- Braces an inner corner of a bookcase's base and helps hold the case down on it. Four per bookcase, 2,000 a year. Nobody sees it.
- Two oak rails meet at right angles, each 32 mm high and 22 mm thick. Measure from the line where their inner faces would cross.
- A leg fills that corner. At the top its edge stands 11 mm out from both rail faces, and less further down.
- The shorter rail offers 185 mm of length, shared by two of these parts.
- An 18 mm plywood board lies on the rails' upper edges. Nothing may break through its upper face.
- Rails and board will be drilled to suit.
- The corner has to stay square when a foot is knocked with 200 N, and the case must not come off its base when lifted.

Beech glues and holds screws well, and appearance doesn't matter here. The block is a 32 mm high trapezoid, as high as the rails, sawn with 45° ends that seat on both of them. Each end gives a glue face of about 31 × 32 mm.

The long face is 96 mm and the width 22 mm. That puts the short face 26 mm from the corner line, while the leg's edge reaches only 15.6 mm along the diagonal. The block therefore always seats on the rails and never on the leg. It takes up 68 mm of each rail, so two fit on the short one with 49 mm between them.

Two countersunk holes, 34 mm either side of the middle, run square to the long face. A 30 mm screw passes 14 mm of block and bites 16 mm into the rail. A third hole runs upwards through the middle. A 45 mm screw there enters the board by 13 mm and stays 5 mm below its upper face.

The model, in FreeCAD:

```python
"""Corner block. Long face on y = 0, mitres toward -y.

The rails' inner faces would cross at x = 0, y = -48. z = 0 is at half height, with the board toward +z.
"""

import FreeCAD as App
import Part
from FreeCAD import Vector

CLEAR_D = 4
SINK_D = 7
APRON_H = 32
BLOCK_L, BLOCK_W, BLOCK_SCREW_X = 96, 22, 34  # as high as the rails (APRON_H)
BLOCK_HOLES = [(s * BLOCK_SCREW_X, 0) for s in (-1, 1)]


def cut_screw_hole(shape, point, direction, depth):
    """Cut a clearance hole with a 90 degree countersink at point."""
    drill = Part.makeCylinder(CLEAR_D / 2, depth, point, direction)
    sink = Part.makeCone(SINK_D / 2, 0, SINK_D / 2, point, direction)
    return shape.cut(drill).cut(sink)


z0 = -APRON_H / 2
outline = Part.makePolygon(
    [
        Vector(-BLOCK_L / 2, 0, z0),
        Vector(BLOCK_L / 2, 0, z0),
        Vector(BLOCK_L / 2 - BLOCK_W, -BLOCK_W, z0),
        Vector(-BLOCK_L / 2 + BLOCK_W, -BLOCK_W, z0),
        Vector(-BLOCK_L / 2, 0, z0),
    ]
)
block = Part.Face(outline).extrude(Vector(0, 0, APRON_H))

for x, z in BLOCK_HOLES:
    block = cut_screw_hole(block, Vector(x, 0, z), Vector(0, -1, 0), BLOCK_W)

block = cut_screw_hole(block, Vector(0, -BLOCK_W / 2, z0), Vector(0, 0, 1), APRON_H)

result = block
Part.show(result)
```
